This part wraps the front and sides of a driverless truck close to the floor and carries its rubber safety bumper, which is 38 mm deep, covers 46 to 90 mm above the floor and is bent to the apron's shape; 200 are needed a year. From the centre line and the front ends of the side plates, whose outer faces are 670 mm apart, the bumper takes M5 screws 68 mm above the floor, 200 to each side in front and 278 behind those ends on the flanks, with its cable 85 to the right, seen from the front. A scanner on the centre line, whose 64 mm wide cap starts 96 above the floor, goes in from the front and looks out from 112 upwards; the truck may be 800 wide in all, and a level plate 76 to 84 up, ending 82 ahead, backs a 3.9 kN push.

The bumper needs a smooth, continuous backing, so the apron is one laser-cut strip of 6 mm S235 with both corners rolled to an 84 mm outer radius. Its legs lie flat on the side plates, which makes the truck 670 + 2 x (6 + 38) = 758 mm wide.

In front it stands from 42 to 110 mm above the floor. That backs the bumper's full height and ends 2 mm below the scanner's view. Along the flanks it drops to 90, level with the bumper's top.

A notch 70 mm wide and down to 93 mm lets the scanner's cap pass with 3 mm at the sides and below, still above the bumper, so the scanner can be changed with the bumper in place. The level plate behind takes the push in bending. The strip itself only has to spread it, with 5.5 mm holes for the screws and a 14 mm hole for the cable.

CAD program (FreeCAD, mm):

```python
"""Apron. The front faces -y and z = 0 is the floor; x = 0 is the centre line, with +x to the right seen from the front. The side plates' front ends lie at y = -368."""

import FreeCAD as App
import Part
from FreeCAD import Vector


def grid(xs, ys):
    return [(x, y) for x in xs for y in ys]


CLEAR = {3: 3.4, 4: 4.5, 5: 5.5, 6: 6.6, 8: 9, 10: 11, 12: 13.5, 16: 17.5}  # ISO 273 clearance holes
BODY_HALF = 335
BODY_REAR = 45
SIDE_FRONT_Y = -368
SKIRT_T = 6
BAND_Z = 150
APRON_HALF, APRON_FRONT, APRON_R, APRON_REAR = BODY_HALF + SKIRT_T, -456, 84, 12
APRON_Z, APRON_TOP, APRON_SIDE_TOP = 42, 110, 90
BUMPER_Z = 46
BUMPER_H = 44
BUMPER_SCREW_Z = BUMPER_Z + BUMPER_H / 2
BUMPER_FRONT_X, BUMPER_SIDE_Y = (-200, 200), (-90,)
BUMPER_CABLE_X = 85
SCANNER_H = 86
SCANNER_TOP = 182
SCANNER_CAP_D = 64
SCANNER_ROOM = 3  # beside and below the scanner's cap, which goes in from the front
SCANNER_GAP_Z = SCANNER_TOP - SCANNER_H - SCANNER_ROOM
APRON_NOTCH_HALF = SCANNER_CAP_D / 2 + SCANNER_ROOM


def block(half, front, radius):
    """A block of the apron's height, with its two upright front edges rounded."""
    height = APRON_TOP - APRON_Z
    box = Part.makeBox(2 * half, APRON_REAR - front, height, Vector(-half, front, APRON_Z))
    corners = [e for e in box.Edges if abs(e.Length - height) < 1e-6 and e.CenterOfMass.y < front + 1]
    return box.makeFillet(radius, corners)


def rod(diameter, start, end, at, along):
    """Round bars along an axis; at gives the other two coordinates in the order x, y, z."""
    spots = {"x": lambda a, b: (Vector(start, a, b), Vector(1, 0, 0)), "y": lambda a, b: (Vector(a, start, b), Vector(0, 1, 0))}
    return [Part.makeCylinder(diameter / 2, end - start, *spots[along](*p)) for p in at]


apron = block(APRON_HALF, APRON_FRONT, APRON_R).cut(block(BODY_HALF, APRON_FRONT + SKIRT_T, APRON_R - SKIRT_T))

# it drops to the bumper's height along the sides
corners = [(SIDE_FRONT_Y + 15, APRON_TOP), (SIDE_FRONT_Y + 45, APRON_SIDE_TOP), (BODY_REAR, APRON_SIDE_TOP), (BODY_REAR, APRON_TOP)]
profile = Part.makePolygon([Vector(-APRON_HALF, y, z) for y, z in corners + corners[:1]])
apron = apron.cut(Part.Face(profile).extrude(Vector(2 * APRON_HALF, 0, 0)))

notch = Part.makeBox(2 * APRON_NOTCH_HALF, SKIRT_T, BAND_Z - SCANNER_GAP_Z, Vector(-APRON_NOTCH_HALF, APRON_FRONT, SCANNER_GAP_Z))
notch = notch.makeFillet(4, [e for e in notch.Edges if abs(e.Length - SKIRT_T) < 1e-6])
apron = apron.cut(notch)

holes = rod(CLEAR[5], -APRON_HALF, APRON_HALF, grid(BUMPER_SIDE_Y, (BUMPER_SCREW_Z,)), "x")
holes += rod(CLEAR[5], APRON_FRONT, APRON_FRONT + SKIRT_T, grid(BUMPER_FRONT_X, (BUMPER_SCREW_Z,)), "y")
holes += rod(14, APRON_FRONT, APRON_FRONT + SKIRT_T, [(BUMPER_CABLE_X, BUMPER_SCREW_Z)], "y")
apron = apron.cut(holes)

result = apron
Part.show(result)
```
